Each cable cutter has two handles, so we need 20,000 of these outer grip coverings a year.

The core is a steel tang 5.6 mm thick and 124 mm long. It already carries a PVC liner from x = 2.5 to 130 mm along its axis, about 15 mm deep and 12 mm wide, with a fin rising to y = 16.5 near x = 8. Two 3 mm pin holes in the liner at x = 112 need filling. The covering must bond to what is there and never slip.

A hand pulls with up to 400 N, often wet, and must not slide forward onto the blades. It needs at least 2.5 mm of soft material over the steel, liner included. The handles close with their axes 37.7 mm apart, and at least 15 mm must stay free between the grips.

Moulding PVC directly over the PVC liner gives the bond and fills the pin holes in the same shot. The liner already takes up the bulk, so this coat avoids a thick, slow-cooling wall.

The outer side, which the palm or the fingers press, is rounded to a radius of about 9.5 mm. The inner side, which faces the other handle, is flatter. Along the middle the grip is about 15 mm wide and 22 mm deep, with about 3.2 mm or more of PVC over the steel where the hand lies.

At the front a collar carries a guard that rises to y = 20 mm over the liner's fin and stops the hand. The end is thickened so that a wet hand doesn't slip off backward. The collar reaches 10.2 mm inward, which leaves more than 17 mm between two shut grips.

Surfaces have 1.5° of draft from a parting plane at mid-depth. Overall length is 134.5 mm.

The model, in FreeCAD:

```python
"""Grip."""

from math import radians, sin, tan
import FreeCAD as App
import Part
from FreeCAD import Vector

PLATE = 5.6  # 6 mm plate, ground on both faces
TANG = [(-2, 7.5, 0), (0, 7.5, 0), (16, 4.3, 40), (101, 3, 1.5), (103, 4.3, 1.5), (124, 3, 2.5)]
KEY_HOLES, KEY_D = [(35, 0), (55, 0)], 3.5
DRAFT = 1.5
BACK_FLARE = [(9.5, -5, 13, 12, 1.5, 9.8), (13.5, -5.2, 10, 11.3, 1.5, 9.7), (17.5, -5.4, 8.4, 10.9, 1.5, 9.6),
              (21.5, -5.5, 7.8, 10.7, 1.5, 9.5), (25.5, -5.5, 7.7, 10.6, 1.5, 9.5)]
BACK_TAIL = [(111, *BACK_FLARE[-1][1:]), (117, -5.5, 7.6, 10.4, 1.5, 9.3), (123, -5, 7.2, 9.9, 1.5, 8.8), (129, -3, 5.3, 7.5, 1.5, 6)]
RAIL_FLARE = [(9, -9.6, -2.5, 12.6, 3.8, 1), (14, -8.5, -3.4, 11.8, 2.6, 1), (19, -7.9, -3.9, 11.4, 1.9, 1), (24, -7.7, -4, 11.2, 1.6, 1)]
END = [(102, -7.2, -4.5, 10.5, 1, 0.8), (106, -8.9, -3.7, 11.5, 1.7, 1), (110, -9.1, -3.4, 11.6, 1.8, 1.3), (114, -8.8, -2.8, 11.6, 1.8, 1.8),
       (118, -8.5, -1, 11.5, 1.9, 3), (122, -8, 2.4, 11.3, 2.2, 5.4), (126, -7, 5, 10.8, 2.6, 6.6), (130, -5.2, 5.7, 9.7, 3.1, 6.3),
       (133, -2.8, 5, 7.2, 2.9, 4.2), (134.5, 0, 3.2, 2.8, 1.3, 1.5)]
NOSE = (0, 8, -9.7, 10.5, 12, 4.8, 6, 1.8)  # from x, to x, then as a row, and the edge's radius
GUARD = (3.5, 12.5, -10.2, 20, 13.2, 5, 9.5, 3.4)
LINER = [(2.5, -8.2, 8.2, 4.2, 0.8, 0.8), (6, -8.2, 8.2, 8.2, 2, 5), (16, -6.1, 6.2, 7.7, 1.5, 4.5), (117, -5.4, 5.2, 7.4, 1.5, 4.5),
         (125, -4.5, 4.4, 6.5, 1.5, 4), (130, -2, 2.8, 4.5, 1, 1.5)]
LINER_PIN, LINER_PIN_D = (112, 0), 3  # holes left by the pins that steady the tang; the outer coat fills them
LINER_FIN = (6.3, 9.7, -4, 16.5, 10, 3, 6.5, 1)  # stiffens the guard


def outline(corners):
    """A closed wire from corners with their radii; the first corner is sharp."""
    first = corners[0][0]
    last = first
    edges = []
    for (before, _), (corner, r), (after, _) in zip(corners, corners[1:], corners[2:] + corners[:1]):
        if r == 0:
            edges.append(Part.LineSegment(last, corner).toShape())
            last = corner
            continue
        back = (before - corner).normalize()
        ahead = (after - corner).normalize()
        half = back.getAngle(ahead) / 2
        start = corner + back * (r / tan(half))
        middle = corner + (back + ahead).normalize() * (r / sin(half) - r)
        end = corner + ahead * (r / tan(half))
        edges.append(Part.LineSegment(last, start).toShape())
        edges.append(Part.Arc(start, middle, end).toShape())
        last = end
    edges.append(Part.LineSegment(last, first).toShape())
    return Part.Wire(edges)


TANG_OUTLINE = TANG + [(x, -y, r) for x, y, r in reversed(TANG)]


def grip_section(x, inner, outer, high, inner_r, outer_r):
    lean = high * tan(radians(DRAFT))
    upper = [(outer - lean, high, outer_r), (inner + lean, high, inner_r)]
    corners = [(outer, 0, 0), *upper, (inner, 0, 0), *[(y, -z, r) for y, z, r in upper[::-1]]]
    return outline([(Vector(x, y, z), r) for y, z, r in corners])


def loft_rows(rows, ruled=False):
    """A solid through the sections of a table."""
    return Part.makeLoft([grip_section(*row) for row in rows], True, ruled, False, 8)


def extrude_row(row, end):
    """A straight length from a row's section to x = end."""
    return Part.Face(grip_section(*row)).extrude(Vector(end - row[0], 0, 0))


def collar(start, end, inner, outer, high, inner_r, outer_r, edge_r):
    """A rounded block across the grip: its nose, its guard."""
    lean = high * tan(radians(DRAFT))
    # the wedge narrows along its y, which is then turned up to z
    block = Part.makeWedge(start, 0, -outer, -outer + lean, start + lean,
                           end, high, -inner, -inner - lean, end - lean)
    block.rotate(Vector(0, 0, 0), Vector(1, 0, 0), 90)

    for pick, radius in ((min, inner_r), (max, outer_r)):
        top = [e for e in block.Edges if e.CenterOfMass.z > high - 1e-4]
        block = block.makeFillet(radius, [pick(top, key=lambda e: e.CenterOfMass.y)])

    ends = [pick(block.Faces, key=lambda f: f.CenterOfMass.x) for pick in (min, max)]
    rims = [e for face in ends for e in face.Edges if e.CenterOfMass.z > 1e-4]
    block = block.makeFillet(edge_r, rims)
    return block.fuse(block.mirror(Vector(0, 0, 0), Vector(0, 0, 1)))


def make_tang():
    """The end of a handle core, round which a grip is moulded."""
    wire = outline([(Vector(x, y, -PLATE / 2), r) for x, y, r in TANG_OUTLINE])
    tang = Part.Face(wire).extrude(Vector(0, 0, PLATE))
    for x, y in KEY_HOLES:
        tang = tang.cut(Part.makeCylinder(KEY_D / 2, PLATE, Vector(x, y, -PLATE / 2)))
    return tang


def grip_body():
    """A round back for the palm, a flat rail on the inner side, a thickened end, and the guard."""
    back = (
        loft_rows(BACK_FLARE)
        .fuse(extrude_row(BACK_FLARE[-1], BACK_TAIL[0][0]))
        .fuse(loft_rows(BACK_TAIL))
    )
    rail = loft_rows(RAIL_FLARE).fuse(extrude_row(RAIL_FLARE[-1], END[2][0] - 1))
    return back.fuse(rail).fuse(loft_rows(END)).fuse(collar(*GUARD)).fuse(collar(*NOSE))


def liner_body():
    pin_r = LINER_PIN_D / 2
    pin = Part.makeCone(pin_r, pin_r + 10 * tan(radians(DRAFT)), 10, Vector(*LINER_PIN, 0))
    liner = loft_rows(LINER, ruled=True).fuse(collar(*LINER_FIN))
    return liner.cut(pin).cut(pin.mirror(Vector(0, 0, 0), Vector(0, 0, 1)))


result = grip_body().cut(make_tang().fuse(liner_body())).removeSplitter()
Part.show(result)
```
